Turned by a screwdriver from outside, this core of a door lock swings a cam through 90° and must keep out hose water and alkaline foam. From the door's front face, its housing offers an 11.5 mm recess between 5 and 1.5 mm in front, a 9.2 mm bore to a step 3 mm behind, and a 7.2 mm bore to 16.8 mm behind, beside which a track of 4.5 mm radius spans 210° down to 15.3 mm. A 9 × 1.5 mm O-ring seals in the recess, and the 3 mm thick cam, with a 5.15 mm square hole, has its front 17 mm behind and pulls the insert rearward while it turns, at an estimated 0.5 N m; yearly need is 4,000.

The insert must turn the cam, stop at both ends of a quarter turn and seal. All its steps lie along one axis, so it is a zinc die casting, drawn lengthwise and chromed against the cleaner.

An 11.2 mm head covers the O-ring and has an 8 × 1.6 mm slot. The 9 mm stem squeezes the ring, and its shoulder, 3 mm behind the door's face, rests on the housing's step and takes the cam's pull. A 120° lug in the 210° track gives the 90° turn.

A 5 mm square drives the cam. It is 2.8 mm long, 0.2 mm less than the cam's thickness, so the M3 screw and its washer clamp the cam and not the square. The wall round the thread is 1 mm, and 500 / (2 × 4 × 4 × 1) gives about 16 MPa in torsion. The hole is cored from the rear and tapped 8.5 mm deep; 4.6 mm of solid metal remains between it and the slot, so no water passes through the middle.

The model, in CadQuery:

```python
"""Lock insert."""

from math import cos, radians, sin
import cadquery as cq

DEPTH = 110
DRAFT = 0.7
SHEET = 1  # thickness of the box's sheet
BODY_D = 94
LOCK_H = 5
INSERT_D = 11.2
STEM_D = 9
CAM_SQUARE = 5
INSERT_SEAT = 3.6
LOCK_STEP = -3
LOCK_LUG = 120
CAM_Z = BODY_D - SHEET - DEPTH
PLATE = 3
CAM_THREAD = 8.5
INSERT_END = CAM_Z - PLATE + 0.2


def level(z):
    return cq.Workplane("XY", origin=(0, 0, z))


def post(d, z0, z1, taper=0):
    """Round boss or hole from z0 to z1, which narrows on the way by the taper."""
    return level(z0).circle(d / 2).extrude(z1 - z0, taper=taper)


def pad(w, h, z0, z1, taper=DRAFT, r=0):
    """Rectangular rib or pocket, likewise; r rounds its corners."""
    profile = cq.Sketch().rect(w, h)
    if r:
        profile = profile.vertices().fillet(r)
    return level(z0).placeSketch(profile).extrude(z1 - z0, taper=taper)


def sector(r, start, end, z):
    def at(angle):
        return r * cos(radians(angle)), r * sin(radians(angle))

    return level(z).lineTo(*at(start)).threePointArc(at((start + end) / 2), at(end)).close()


def insert_casting():
    return (
        post(INSERT_D, INSERT_SEAT, LOCK_H + 0.3, taper=2)
        .edges(">Z")
        .fillet(0.6)
        .cut(pad(8, 1.6, LOCK_H + 0.3, LOCK_H - 2, taper=3))  # screwdriver slot
        .union(post(STEM_D, INSERT_SEAT, LOCK_STEP, taper=DRAFT))
        .union(post(STEM_D - 2, LOCK_STEP, CAM_Z, taper=DRAFT))
        .union(
            sector(STEM_D / 2 - 0.15, 0, LOCK_LUG, LOCK_STEP).extrude(CAM_Z + 2 - LOCK_STEP, taper=DRAFT)
        )  # stop lug
        .union(pad(CAM_SQUARE, CAM_SQUARE, CAM_Z, INSERT_END, r=0.8))
        .cut(post(2.4, INSERT_END, -1, taper=DRAFT))  # coring
    )


result = (
    insert_casting()
    .cut(post(3, INSERT_END, INSERT_END + CAM_THREAD))  # M3
    .cut(post(2.5, INSERT_END, INSERT_END + CAM_THREAD + 1.5))
)
```
